- Job: insulate a live terminal's clamp from the earthed steel case that it pulls against.
- Below: the case's flat top face, with a 9 mm hole on the terminal's axis.
- In the middle: a ceramic bush neck, 7.1 mm across, which stands 1.6 mm above the case and has to locate this piece.
- Above: a live steel washer, 11.1 mm across, pressing with 700 N.
- Room: the flat face ends 8.4 mm from the axis.
- Surface path round the outside, from steel washer to case: at least 3 mm. Solid insulation: at least 1 mm.
- The clamp has only 0.11 mm of spring travel, so this piece must hardly settle at about 215 °C.
- Two on each heater, 20,000 a year.

Heat and steady pressure together rule out plastics, which would creep and use up the 0.11 mm of spring travel. Mica sheet holds its thickness under load and is die-cut, with hole and rim in one stroke.

The washer is 2 mm thick, so the 1.6 mm neck stays below its top face and the steel washer cannot bear on the ceramic. At 16 mm across it just fits the flat face. The outside path is (16 − 11.1) / 2 + 2 = 4.4 mm, against the 3 mm asked.

The 7.3 mm bore fits over the neck with 0.1 mm a side. It is smaller than the case's 9 mm hole, so the mica also covers the hole's edge. Between that hole and the steel washer's rim, the clamp presses on about 33 mm², or 21 MPa, which mica carries easily in compression.

The part in OpenSCAD (millimetres):

```openscad
// Mica washer.

$fn = 96;

mica_d = 16;
mica_t = 2;
mica_bore = 7.3;

linear_extrude(height = mica_t)
    difference() {
        circle(d = mica_d);
        circle(d = mica_bore);
    }
```
